The right arm of a small dancing doll swings freely from the shoulder as the doll bobs up to five times a second. It turns on a fixed 2 mm plain shank with a 90° countersunk head, 4 mm across. Take the plane of the arm's inner side as datum: the head's top stands 2.3 mm outside it, and the jacket lies 0.3 mm inside it. The plane leans out 11.7° from the vertical. The arm must swing 78° forward and back from hanging, where it meets a cloth collar that is cut away to a radius of 7.2 mm about the pivot. A cloth sleeve 0.5 mm thick is later glued over its outer side from shoulder to cuff and should hide the pivot. The drive is weak, so the arm should weigh about a gram. It is for indoor use, and 500 are wanted a year.

Because the arm passes a jacket only 0.3 mm away, its inner side is one flat plane, which also lets it be routed from a maple slat. The outer side is half an ellipse, 2.6 mm thick and 11.6 mm wide at the shoulder, so the sleeve can be stretched over it.

The top is rounded about the pivot and sweeps no corner as it swings. The hole is 2.3 mm, for 0.3 mm of play on the shank. Its countersink opens to 4.9 mm, which leaves 0.15 mm round the head and sinks it 0.3 mm below the arm's crown, under the sleeve. Across the arm the surface falls away: there the countersink is 4.5 mm wide, and the head lies only 0.1 mm below its edge. Below it, 1.3 mm of straight hole remains as the bearing.

The fingertips hang 63 mm below the pivot. The forearm bends forward, and the hand thickens to 3 mm. The arm is painted.

CAD program (CadQuery, mm):

```python
"""Right arm."""

import cadquery as cq

ARM = [(0, 0, 5.8, 2.6), (11, -0.3, 5.6, 2.6), (22, -1.5, 5.4, 2.5), (33, -1.4, 5.4, 2.4), (44, 1.2, 5.2, 2.4), (55, 5.2, 4.8, 2.4)]  # down, forward, half width, thickness
HAND = [(53, 5, 3, 1.9), (55.5, 6, 3.6, 2.3), (58, 7.2, 4.3, 3), (60.5, 8, 3.9, 3), (62.3, 8.4, 2.7, 2.2), (63.2, 8.5, 1.2, 1.1)]
ARM_HOLE = 2.3
ARM_SINK = 4.9


def limb_section(down, forward, half_width, thickness):
    """Half an ellipse on the arm's flat side."""
    arc = cq.Edge.makeEllipse(
        half_width,
        thickness,
        pnt=cq.Vector(forward, -down, 0),
        dir=cq.Vector(0, -1, 0),
        angle1=0,
        angle2=180,
        xdir=cq.Vector(1, 0, 0),
    )
    return cq.Wire.assembleEdges([arc, cq.Edge.makeLine(arc.endPoint(), arc.startPoint())])


def limb(rows):
    return cq.Workplane(obj=cq.Solid.makeLoft([limb_section(*row) for row in rows]))


def arm_form():
    """The right arm from its round top to the cuff."""
    _, _, half_width, thickness = ARM[0]
    round_top = (
        cq.Workplane("XZ")
        .lineTo(half_width, 0)
        .ellipseArc(half_width, thickness, 0, 90)
        .close()
        .revolve(180, (0, 0, 0), (0, 1, 0))
    )
    return limb(ARM).union(round_top)


def arm_solid():
    return arm_form().union(limb(HAND))


def make_right_arm():
    top = ARM[0][3]
    hole_radius, sink_radius = ARM_HOLE / 2, ARM_SINK / 2
    # the sink stays open above the arm's top
    screw = (
        cq.Workplane("XZ")
        .polyline([
            (0, -1),
            (hole_radius, -1),
            (hole_radius, top - (sink_radius - hole_radius)),
            (sink_radius, top),
            (sink_radius, top + 2),
            (0, top + 2),
        ])
        .close()
        .revolve(360, (0, 0, 0), (0, 1, 0))
    )
    return arm_solid().cut(screw)


result = make_right_arm()
```
